- Keeps dust out of the joint between a motor's connector block and the pad below it. x runs back from the block's front face, y across.
- The block leaves it a space 0.65 mm high, from x 1.2 to 31.4 and 72 mm wide, open at both sides.
- M3 screws pass at (28, 31), (28, −31) and (3, 0), in 3.4 mm holes.
- The pad's opening for leads reaches from x 4.1 to 28.7. It is 66.4 mm wide as far as x 24.7, and 56 mm behind that. Within 3 mm of the middle it starts only at x 6.4, and from y 19.4 to 27, where metal is left round a tie bolt, only at x 10. The block's own opening narrows towards the rear.
- Leads must not be pinched or rubbed.
- No motion; warm motor, perhaps oil mist.
- Supply: 5,000 a year.

A flat joint with metal stops needs only a flat gasket. I cut it from 0.8 mm fluoroelastomer sheet, which bears heat and oil, on a steel-rule die. In 0.65 mm of height it is squeezed by 19 %.

The outline stays 0.2 mm inside the space at front and rear, and goes to the full 72 mm at the sides. The window starts at x 7.8, behind the middle screw, and is 65 mm wide. From x 11 it tapers to 45 mm at x 27.5, as the block does.

The screws sit near the edges, where closed holes would leave thin rings that tear. I open them to the edge as notches 3.4 mm wide, so the sealing line runs inside all three.

The weak place is beside the rear screws. Only about 1.3 mm lies between notch and pad opening. That should serve against dust, and I would not rely on it against water.

The part in OpenSCAD (millimetres):

```openscad
// Block gasket. Notched for the three screws.

$fn = 96;

GASKET_T = 0.8;
CLEAR_3 = 3.4;
BLOCK_HALF = 35.5;
BLOCK_L = 30;
BLOCK_STRAIGHT = 11;
BLOCK_HALF_END = 24.5;
FOOT_HALF = 36;
// the gasket lies between two bare lands, which seat and earth the block
RECESS_FROM = 1.2;
RECESS_TO = 31.4;
BLOCK_SCREW = [28, 31];
MIDDLE_SCREW = 3;

function unit(v) = v / norm(v);

// Points of the arc of radius r that rounds corner p between its neighbours.
function arc(before, p, after, r) =
    let (
        a = unit(before - p),
        b = unit(after - p),
        half = acos(a * b) / 2,
        centre = p + unit(a + b) * r / sin(half),
        from = p + a * r / tan(half) - centre,
        start = atan2(from.y, from.x),
        turn = sign(cross(b, a)) * (180 - 2 * half),
        steps = ceil($fn * abs(turn) / 360)
    )
    [for (i = [0:steps]) centre + r * [cos(start + turn * i / steps), sin(start + turn * i / steps)]];

function xy(corner) = [corner[0], corner[1]];

// A flat face through corners [x, y, radius].
module outline(corners) {
    n = len(corners);
    polygon([
        for (i = [0:n - 1])
            each arc(xy(corners[(i + n - 1) % n]), xy(corners[i]), xy(corners[(i + 1) % n]), corners[i][2])
    ]);
}

// Corners on the side of +y, followed by their mirror images.
function mirrored(corners) = concat(
    corners,
    [for (i = [len(corners) - 1:-1:0]) [corners[i][0], -corners[i][1], corners[i][2]]]
);

GASKET_FROM = RECESS_FROM + 0.2;
GASKET_TO = RECESS_TO - 0.2;
GASKET_NOTCH = CLEAR_3 / 2;
GASKET_WINDOW = mirrored([
    [MIDDLE_SCREW + 4.8, BLOCK_HALF - 3, 1.5],
    [BLOCK_STRAIGHT, BLOCK_HALF - 3, 1.5],
    [BLOCK_L - 2.5, BLOCK_HALF_END - 2, 1.5]
]);
GASKET_RIM = mirrored([
    [GASKET_TO, BLOCK_SCREW[1] - GASKET_NOTCH, 0.5],
    [BLOCK_SCREW[0] - GASKET_NOTCH, BLOCK_SCREW[1] - GASKET_NOTCH, 1.6],
    [BLOCK_SCREW[0] - GASKET_NOTCH, BLOCK_SCREW[1] + GASKET_NOTCH, 1.6],
    [GASKET_TO, BLOCK_SCREW[1] + GASKET_NOTCH, 0.5],
    [GASKET_TO, FOOT_HALF, 1.5],
    [GASKET_FROM, FOOT_HALF, 1.5],
    [GASKET_FROM, GASKET_NOTCH, 0.5],
    [MIDDLE_SCREW + GASKET_NOTCH, GASKET_NOTCH, 1.6]
]);

module gasket() {
    linear_extrude(GASKET_T)
        difference() {
            outline(GASKET_RIM);
            outline(GASKET_WINDOW);
        }
}

gasket();
```
